Motors sold by web shop arrive with bent pins and dirt in the connector. Each needs a cover that survives the parcel and that the buyer removes without tools.

- Connector: male thread M16 x 0.75, 8.5 mm long, standing on an 18 mm shoulder. It is open at the top, with pins ending 2.5 mm below its rim.
- Below the shoulder sits a 20.5 mm nut, which the cover must not loosen.
- The cover may rise at most 5 mm above the connector's rim.
- It goes on with one push, stays on when shaken, and must not harm the thread.
- It is used once, then thrown away.
- Quantity: 20,000 a year, for a few cents each.

A push-on cap is quicker than a screwed one and leaves the nut alone. It has to stretch, so it is moulded in LDPE. Its bore is 15.75 mm at the closed end, and stretching over the 16 mm thread takes 1.6%, which this soft plastic bears easily while it grips the crests without marking them.

The bore opens slightly toward the mouth through its 0.6 degree draft, and a lead-in there starts it on the thread. At 8.5 mm deep it covers the whole thread and rests on the connector's rim, so a knock on the 1 mm top goes into the shell and not into the pins.

Round the closed end runs a rim of 19.5 mm, half a millimetre proud of the 18.5 mm body, for fingernails to pull on. The mould parts under that rim, so both halves draw straight.

The model, in CadQuery:

```python
"""Protective cap. Open end on z = 0. It grips the coupling thread, and is pulled off by its rim before the plug goes on."""

import math
import cadquery as cq

LEAD_IN, MOULD_DRAFT = 0.3, 0.6
COUPLING_THREAD = 16
NECK_H, CONNECTOR_H = 5, 13.5
CAP_D, CAP_RIM_D, CAP_T = 18.5, 19.5, 1
CAP_GRIP = 0.25  # the cap stretches over the thread
CAP_DIMPLE_D, CAP_DIMPLE = 4, 0.2


def section(*points):
    """Half the section of a round piece, through points (diameter, z)."""
    return cq.Workplane("XZ").polyline([(d / 2, z) for d, z in points]).close()


def rim(shape, z, d):
    """The circular edge at height z whose diameter is nearest to d."""
    return min((e for e in shape.edges("%CIRCLE").vals() if abs(e.Center().z - z) < 0.01), key=lambda e: abs(2 * e.radius() - d))


def widening(depth, angle):
    """How much a diameter changes over a drafted depth."""
    return 2 * depth * math.tan(math.radians(angle))


depth = CONNECTOR_H - NECK_H
top, taper = depth + CAP_T, widening(depth, MOULD_DRAFT)
grip = COUPLING_THREAD - CAP_GRIP
cap = section((grip + taper + 2 * LEAD_IN, 0), (CAP_D - taper, 0), (CAP_D, depth), (CAP_RIM_D, depth), (CAP_RIM_D - taper, top), (0, top),
              (0, depth), (grip, depth), (grip + taper, LEAD_IN)).revolve(360, (0, 0, 0), (0, 1, 0))
cap = cap.newObject([rim(cap, top, CAP_RIM_D - taper), rim(cap, depth, grip), rim(cap, depth, CAP_D)]).fillet(LEAD_IN)
dimple = cq.Solid.makeCone(CAP_DIMPLE_D / 2 - CAP_DIMPLE, CAP_DIMPLE_D / 2, CAP_DIMPLE, pnt=cq.Vector(0, 0, top - CAP_DIMPLE))
cap = cap.cut(cq.Workplane(obj=dimple))

result = cap
```
